Between a floor robot's brush motor and its main brush roller runs one intermediate gear, on a fixed 2.0 mm steel pin. Datum: the pin's axis, with z = 0 at the motor's mounting face.

- Input: an acetal pinion of 15 teeth, module 0.6, shift +0.3, at 22.5 mm centres, from z = 7.5 to 12.
- Output: an acetal gear of 24 teeth, module 0.8, shift −0.3, at 14.8 mm centres, from z = 2.6 to 7.3.
- Reduction: 7.4 to 1 in all.
- Thrust faces: a 5 mm boss at z = 2.3 and a flat cover at z = 13.
- Roller: 1,100 rpm, 0.05 N m running and 0.18 N m when jammed.
- Quantity: 50,000 a year.

The centre distances give 60 teeth at the input and 13 at the output: 4 × 1.85 = 7.4.

Both mating gears are acetal, so this one is PA6; unlike plastics wear each other less. It is moulded in one piece, so no joint has to carry the torque between the two rows.

A jam puts 0.18 / 1.85 = 0.097 N m on the small row, or 19 N at its pitch circle. Over the 4.7 mm of shared face that is about 15 MPa in the teeth. The small row is 5.4 mm long, and the large row starts at z = 7.9, 0.6 mm clear of the output gear that it passes over.

The large wheel is dished to a 2 mm web, close to its rim's thickness, so that it shrinks evenly. The bore is 2.2 mm. The ends stand 0.2 mm off each thrust face, and the gate is on the small row's end, outside the boss.

CAD program (build123d, mm):

```python
"""Roller cluster."""

import math
from build123d import *

def polar(r, angle, about=(0, 0)):
    return (about[0] + r * math.cos(math.radians(angle)), about[1] + r * math.sin(math.radians(angle)))


DRAFT = 1.0
PIN_RUN = 2.2
ROLLER_STAGES = [(0.6, 15, 60), (0.8, 13, 24)]
GEAR_CASE_DEPTH = 13


def discs(points, d):
    with BuildSketch() as plan:
        with Locations(*(p[:2] for p in points)):
            Circle(d / 2)
    return plan.sketch


def disc(d, at=(0, 0)):
    return discs([at], d)


def teeth(module, count, shift):
    """Involute teeth of 20 degrees with 0.06 of backlash each; one tooth points along +x. Pinions have their tips shortened."""
    pitch, pressure = module * count / 2, math.radians(20)
    base, root, tip = pitch * math.cos(pressure), pitch + module * (shift - 1.25), pitch + module * (shift + (0.9 if shift > 0 else 1))
    involute = lambda r: math.tan(a := math.acos(min(base / r, 1))) - a
    half = lambda r: math.degrees((module * (math.pi / 2 + 2 * shift * math.tan(pressure)) - 0.06) / (2 * pitch) + involute(pitch) - involute(r))
    start = max(base, root)
    flank = [start, (start + tip) / 2, tip]
    edges = []
    for middle in (360 * k / count for k in range(count)):
        for way in (-1, 1):
            edges.append(Edge.make_three_point_arc(*(polar(r, middle + way * half(r)) for r in flank)))
            if root < start:
                edges.append(Edge.make_line(polar(root, middle + way * half(start)), polar(start, middle + way * half(start))))
        edges.append(Edge.make_line(polar(tip, middle - half(tip)), polar(tip, middle + half(tip))))
        edges.append(Edge.make_line(polar(root, middle + half(start)), polar(root, middle + 360 / count - half(start))))
    return Face(Wire(edges))


def pinion_teeth(stage):
    return teeth(stage[0], stage[1], 0.3)


def wheel_teeth(stage):
    return teeth(stage[0], stage[2], -0.3)


def tapered(sketch, z0, z1, draft=DRAFT, on=Plane.XY):
    """Solids that are as large as the sketch at z0 and narrow toward z1."""
    solids = [Solid.extrude(face.moved(Location((0, 0, z0))), (0, 0, z1 - z0)) for face in sketch.faces()]
    if draft:
        neutral = Plane((0, 0, z0), z_dir=(0, 0, z1 - z0))
        solids = [s.draft([f for f in s.faces() if abs(f.normal_at().Z) < 0.5], neutral, draft) for s in solids]
    return [s.moved(Location(on) if isinstance(on, Plane) else on) for s in solids]


def pad(sketch, z0, z1, draft=DRAFT, on=Plane.XY):
    add(tapered(sketch, z0, z1, draft, on))


def pocket(sketch, z0, z1, draft=DRAFT, on=Plane.XY):
    add(tapered(sketch, z0, z1, draft, on), mode=Mode.SUBTRACT)


def holes(points, d, z0, z1, on=Plane.XY):
    pocket(discs(points, d), z0, z1, 0, on)


with BuildPart() as cluster:
    pad(pinion_teeth(ROLLER_STAGES[1]), 2.5, 7.9, 0)
    pad(wheel_teeth(ROLLER_STAGES[0]), 7.9, 11.7, 0)
    pocket(disc(30), 11.7, 9.9)
    pad(disc(5.4), 9.9, GEAR_CASE_DEPTH - 0.2)
    holes([(0, 0)], PIN_RUN, 0, GEAR_CASE_DEPTH)

result = cluster.part
```
